Background: a servo motor's encoder sits on the back of its rear bracket and must be closed to IP65. Distances run rearward from the bracket's flat gasket land.

- Bracket: 80 mm square, its corners cut back to 25.5 mm from both centre lines for the mounting bolts, with a round step of 68.6 mm, 5 mm high; foam gasket 1.5 mm thick, to be squeezed to 1 mm
- Four M3 x 12 screws into the bracket at (21.5, 36) mm and each quarter turn, with 1.3 mm of washers; at least 5 mm of thread must engage
- Four tie-screw heads on 7 mm washers at (36, 21.5) mm and each quarter turn, standing 3.7 mm high
- Encoder: up to 62 mm across and 20 mm high
- Encoder socket on top, 12.3 mm off centre at 12.7 mm: neck 7.2 x 9.8 mm, sealed by an O-ring; two 2.2 mm tapping screws, 7 mm to either side, enter by 6.9 mm
- M6 mounting bolts pass outside the corners, on a 90 mm circle
- The cover may reach 24.5 mm rearward
- 50,000 a year

A moulding gives the sealed opening, screw channels and finished black surface in one step, which pays at 50,000 a year. PBT-GF30 V0 is stiff and flame-retardant. Walls are 2.2 mm with 0.6° of draft, and the mould parts at the rim. One slide forms the socket's opening and screw holes.

Four feet, 1 mm high at the cover screws, rest on the bracket and set the gasket's squeeze whatever the tightening torque. The screws sit on lugs at 4.8 mm, so 12 - 4.8 - 1.3 = 5.9 mm of thread engages.

Pockets that reach 5.5 mm from the bracket's land clear the tie-screw heads by 1.8 mm. They lie outside the 69 mm bore, so no screw opens into the encoder's room. That room is 22.3 mm deep, 2.3 mm more than the encoder needs.

The socket stands on a 2 mm pad. Its screw holes are 7.6 mm deep and blind, so water cannot follow the threads inside.

The model, in CadQuery:

```python
"""Encoder cover.

z is 0 at the motor's mounting face and falls toward the rear, so the bracket's gasket land lies at -97.5; y is up, toward the socket.
"""

import math
import cadquery as cq

SIDE = 80
FLAT = 25.5  # half the width of a flat, between two corner reliefs
RELIEF_R = 6.5  # the reliefs clear the heads of the mounting bolts
BRACKET_REAR = -97.5
COVER_REAR = -122
TIE_AT, COVER_SCREW_AT = (36, 21.5), (21.5, 36)  # each stands four times, a quarter turn apart
M3_CLEAR = 3.4
MOULD_DRAFT = 0.6
CHANNEL_AT, CHANNEL_R = (31, 16.2), 4.5  # inner corner of the screw channels
LUG_Z, TIE_POCKET_Z, BRIDGE_Z = -102.3, -103, -105.4
PAD_H, PAD_END = 2, 8
ENCODER_X, ENCODER_Z = -12.3, -110.2
COVER_WALL, COVER_BORE, FOOT_D = 2.2, 69, 6.8
GASKET_GAP = 1
GASKET_CLEAR = 3.8
COVER_FRONT = BRACKET_REAR - GASKET_GAP
PAD_CHANNEL_X = TIE_AT[1] - GASKET_CLEAR + 0.2
PORT_L, PORT_W, PORT_R = 7.4, 10, 2.5
SOCKET_FLANGE = 2.6
SOCKET_SCREWS = 14
TAPPING_L, TAPPING_PILOT, TAPPING_BOSS = 9.5, 1.7, 4.8
SOCKET_HOLE_DEEP = TAPPING_L - SOCKET_FLANGE + 0.8  # blind, so that no water passes the seal


def four(point):
    x, y = point
    return [(x, y), (-y, x), (-x, -y), (y, -x)]


def lean(depth, draft):
    return abs(depth) * math.tan(math.radians(draft))


def drafted(sketch, z0, z1, draft):
    """Extrudes a sketch from z0 to z1 and gives its walls a draft, so that it narrows toward z1."""
    return cq.Workplane("XY", origin=(0, 0, z0)).placeSketch(sketch).extrude(z1 - z0, taper=draft)


def rounded(length, width, radius, at=(0, 0)):
    return cq.Sketch().push([at]).rect(length, width).reset().vertices().fillet(radius)


def corners(x, y, radius, quarters=range(4), reach=SIDE / 2 + 10):
    """What lies beyond x and y in each quarter, with a round inner corner."""
    middle = cq.Location((( x + reach) / 2, (y + reach) / 2, 0))
    places = [cq.Location((0, 0, 0), (0, 0, 1), 90 * k) * middle for k in quarters]
    return cq.Sketch().push(places).rect(reach - x, reach - y).reset().vertices().fillet(radius)


UNDER_PAD = 1  # the quarter whose tie screw lies under the socket's pad
OPEN_QUARTERS = [k for k in range(4) if k != UNDER_PAD]


def cover_outside():
    top, (x, y) = SIDE / 2 + PAD_H, CHANNEL_AT
    inset = FLAT - lean(COVER_FRONT - COVER_REAR, MOULD_DRAFT)
    block = cq.Sketch().rect(SIDE, SIDE)
    pad = cq.Sketch().push([(PAD_END - SIDE / 4, top - PAD_H)]).rect(SIDE / 2, 2 * PAD_H).reset()
    return (
        drafted(block, COVER_FRONT, COVER_REAR, MOULD_DRAFT)
        .union(drafted(pad, COVER_FRONT, COVER_REAR, MOULD_DRAFT))
        .cut(drafted(corners(inset, inset, RELIEF_R), COVER_REAR, COVER_FRONT, MOULD_DRAFT))
        .faces("<Z")
        .edges()
        .fillet(0.4)
        .cut(drafted(corners(y, x, CHANNEL_R), COVER_REAR, LUG_Z, MOULD_DRAFT))
        .cut(drafted(corners(x, y, CHANNEL_R, OPEN_QUARTERS), COVER_REAR, BRIDGE_Z, MOULD_DRAFT))
        .cut(drafted(under_pad(PAD_CHANNEL_X, SIDE / 2 - COVER_WALL), COVER_REAR, ENCODER_Z - TAPPING_BOSS / 2, MOULD_DRAFT))
        # leaves a boss for the socket's outer screw
        .cut(drafted(under_pad(SOCKET_SCREWS / 2 + TAPPING_BOSS / 2 - ENCODER_X, SIDE / 2 - COVER_WALL), COVER_REAR, BRIDGE_Z, MOULD_DRAFT))
    )


def under_pad(near, roof):
    """A channel under the socket's pad."""
    low = CHANNEL_AT[0] + 0.6
    return rounded(SIDE / 4, roof - low, 1.5, (-near - SIDE / 8, (roof + low) / 2))


def cover_room():
    """The hollow, whose four arcs centre the cover on the rear bracket."""
    reach, half = SIDE / 2 - COVER_WALL, CHANNEL_AT[1] - COVER_WALL
    room = (
        cq.Sketch()
        .circle(COVER_BORE / 2)
        .rect(2 * reach, 2 * half)
        .rect(2 * half, 2 * reach)
        .push([(ENCODER_X, reach - SIDE / 8)])
        .rect(PORT_L, SIDE / 4)
        .reset()
        .clean()
        .vertices()
        .fillet(1)
    )
    return drafted(room, COVER_FRONT, COVER_REAR + COVER_WALL, MOULD_DRAFT).faces("<Z").edges().fillet(0.7)


def cover_port():
    """The socket's opening and its two blind screw holes."""
    on_top = cq.Plane(origin=(ENCODER_X, SIDE / 2 + PAD_H, ENCODER_Z), xDir=(1, 0, 0), normal=(0, 1, 0))
    opening = cq.Workplane(on_top).placeSketch(rounded(PORT_L, PORT_W, PORT_R)).extrude(-PAD_H - COVER_WALL - 1)
    screws = (
        cq.Workplane(on_top)
        .pushPoints([(-SOCKET_SCREWS / 2, 0), (SOCKET_SCREWS / 2, 0)])
        .circle(TAPPING_PILOT / 2)
        .extrude(-SOCKET_HOLE_DEEP)
    )
    return opening.union(screws)


cover = cover_outside()

# pockets for the heads of the tie screws
cover = cover.cut(drafted(corners(*CHANNEL_AT, CHANNEL_R, OPEN_QUARTERS), COVER_FRONT, TIE_POCKET_Z, 1))
cover = cover.cut(drafted(under_pad(PAD_CHANNEL_X, SIDE / 2 - 0.2), COVER_FRONT, TIE_POCKET_Z, 1))
cover = cover.cut(cover_room())

rib = SOCKET_HOLE_DEEP + 1.2 - COVER_WALL / 2  # takes the socket's inner screw
rib_at = (ENCODER_X + SOCKET_SCREWS / 2, SIDE / 2 + PAD_H - (COVER_WALL + rib) / 2)
cover = cover.union(
    drafted(rounded(TAPPING_BOSS, rib, 1.5, rib_at), COVER_REAR + COVER_WALL / 2, ENCODER_Z + TAPPING_BOSS / 2, MOULD_DRAFT)
)

# these feet set the gasket's squeeze
feet = (
    cq.Workplane("XY", origin=(0, 0, COVER_FRONT))
    .pushPoints(four(COVER_SCREW_AT))
    .circle(FOOT_D / 2)
    .extrude(GASKET_GAP, taper=5)
)
screw_holes = (
    cq.Workplane("XY", origin=(0, 0, BRACKET_REAR))
    .pushPoints(four(COVER_SCREW_AT))
    .circle(M3_CLEAR / 2)
    .extrude(LUG_Z - BRACKET_REAR - 0.5)
)
cover = cover.union(feet).cut(screw_holes).cut(cover_port())

result = cover
```
